- What it does: holds apart the inner rings of two 50 × 90 taper bearings, on which a robot's levelling link turns, and sets 0.03 mm of preload.
- Gap between the inner rings: nominally 45.5 mm. Their end faces run from 52 to 58 mm in diameter, outside a 1 mm chamfer at the 50 mm bore; beyond that are the rollers.
- Shaft: 50.03 mm, pushed in last.
- Housing: bored 80 mm between the bearings. It rocks around the spacer.
- Clamp: a lock nut on the shaft; allow 40 kN.
- Assembly: the spacer lies loose in the housing, with the axis level, until the shaft comes.
- Quantity: 600 a year.

Left loose in an 80 mm bore, a plain sleeve would drop and block the shaft. So the sleeve has a collar in its middle, 79 mm across and 16 mm wide, which holds it within 0.5 mm of centre. Once the shaft is in, the 50.5 mm bore keeps the spacer central enough for the collar to clear the rocking housing.

The ends are 58 mm outside, the full face of the inner rings and no more, so they stay off the rollers. I turn it from 42CrMo4 and grind it to length when that pair of bearings has been gauged; the nut can then be pulled tight without feeling for the preload. The gauging is done with the inner rings still loose. The shaft, 0.03 mm larger than their bores, then swells them, which takes up about 0.08 mm along the axis over the pair, and 40 kN shortens the spacer by 0.01 mm. Ground simply to the gauged gap less 0.03 mm, it would give about 0.12 mm of preload. So the shaft and both rings are measured first, and the spacer is left longer than that by 2.6 times their mean interference plus 0.01 mm. At 0.03 mm of interference it ends up 0.06 mm longer than the gauged gap.

At 40 kN the end faces see about 93 MPa where they touch the rings, from 52 to 57 mm in diameter.

The part in CadQuery (millimetres):

```python
"""Link spacer."""

import cadquery as cq

LEAD = 0.5
PIVOT_BEARING = {"bore": 50, "width": 21.75, "cone_w": 20}  # 30210
LINK_CUP_Y = (-220, -262)
CUP_SHOULDER = 80  # bored through between the cups of a pair, so that the second seat is set by it


def cone_spacer(cups_apart):
    """Its collar keeps it in the middle of the housing until the shaft comes."""
    length = cups_apart + 2 * CONE_FRONT
    collar = (
        cq.Workplane("XY", origin=(0, 0, length / 2 - 8))
        .circle((CUP_SHOULDER - 1) / 2)
        .extrude(16)
        .faces("<Z or >Z")
        .edges()
        .chamfer(LEAD)
    )
    return (
        cq.Workplane("XY")
        .circle(58 / 2)
        .extrude(length)
        .union(collar)
        .faces(">Z")
        .workplane(origin=(0, 0, length))
        .hole(PIVOT_BEARING["bore"] + 0.5)
        .faces("<Z or >Z")
        .edges()
        .chamfer(LEAD)
    )


CONE_FRONT = PIVOT_BEARING["width"] - PIVOT_BEARING["cone_w"]

result = cone_spacer(LINK_CUP_Y[0] - LINK_CUP_Y[1])
```
